One part is to hold a small valve together and also be the seat for its adjusting needle. Zero is the end face of the valve body's stem; positive is into the body.

The body has an M8 x 0.75 thread from 0 to +7.5. A stainless needle, tapering from 1.2 to 4.2 mm over 4 mm, comes down from inside and must close on an edge 3 mm across at +6. Oil that passes it has to leave through your part. Against the stem lies a valve piston, 8 mm in bore, to -9.3, and under it three spring-steel shims with 8.1 mm holes, 24 mm across, to -9.75. The shims must bend freely outside an 11 mm clamping circle. Oil pressure on the piston pulls on your part with 1.5 kN. There is room down to -24. Clean oil, up to 100 °C; 1,500 a year.

A hollow bolt does both jobs: a 3 mm hole runs right through, and its sharp edge at the threaded end, at +6, is the needle's seat. I use brass C360, which doesn't gall against a stainless needle and turns cleanly from hexagon bar.

The shank is 7.96 mm, to centre the piston and shims. The M8 x 0.75 thread starts 2 mm before the stem's face, inside the piston, so the bolt pulls tight before its thread runs out. With the hole taken off, the thread's root has about 32 mm²: 1,500 / 32 = 47 MPa.

Under the shims is a collar 11 mm across and 1 mm thick. It sets the circle about which they bend, and holds the wider 13 mm hexagon away from them. The hexagon is 3 mm high, enough for a socket, and the bolt ends at -13.75, well inside the room.

The part in OpenSCAD (millimetres):

```openscad
// Seat bolt. The end face of the valve body's stem, zero in the brief, is at Z = 98 here; +Z is into the body.

$fn = 96;

SEAT_THREAD = [8, 0.75];
SHIM_T = 0.15;
SEAT_BORE = 3;
VALVE_STEM_Z = 98;
VALVE_SEAT_Z = 104;
VALVE_PISTON_H = 8;
CHECK_T = 0.3;
CHECK_LIFT = 1;
VALVE_PISTON_TOP = VALVE_STEM_Z - CHECK_LIFT - CHECK_T;
VALVE_PISTON_Z = VALVE_PISTON_TOP - VALVE_PISTON_H;
VALVE_SHIMS = 3;
VALVE_CLAMP_D = 11;
SEAT_AF = 13;
SEAT_SHANK_D = 7.96;
SEAT_THREAD_Z = 96;
CHAMFER = 0.7;
eps = 0.01;

// The diameter to which a hexagon's corners are turned.
function corners(af) = round((af / cos(30) - 0.2) * 10) / 10;

d = SEAT_THREAD[0];
clamp = VALVE_PISTON_Z - VALVE_SHIMS * SHIM_T;
head = clamp - 1;
end = clamp - 4;

module blank() {
    r = corners(SEAT_AF) / 2;
    rotate_extrude()
        polygon([
            [0, end],
            [r - CHAMFER, end],
            [r, end + CHAMFER],
            [r, head],
            [0, head]
        ]);
}

module hex_head() {
    intersection() {
        translate([0, 0, end - eps])
            cylinder(d = SEAT_AF / cos(30), h = head - end + 2 * eps, $fn = 6);
        blank();
    }
}

module shank() {
    rotate_extrude()
        polygon([
            [0, head - eps],
            [VALVE_CLAMP_D / 2, head - eps],
            [VALVE_CLAMP_D / 2, clamp],
            [SEAT_SHANK_D / 2, clamp],
            [SEAT_SHANK_D / 2, SEAT_THREAD_Z],
            [d / 2, SEAT_THREAD_Z],
            [d / 2, VALVE_SEAT_Z - CHAMFER],
            [d / 2 - CHAMFER, VALVE_SEAT_Z],
            [0, VALVE_SEAT_Z]
        ]);
}

difference() {
    union() {
        hex_head();
        shank();
    }
    translate([0, 0, end - eps])
        cylinder(d = SEAT_BORE, h = VALVE_SEAT_Z - end + 2 * eps);
}
```
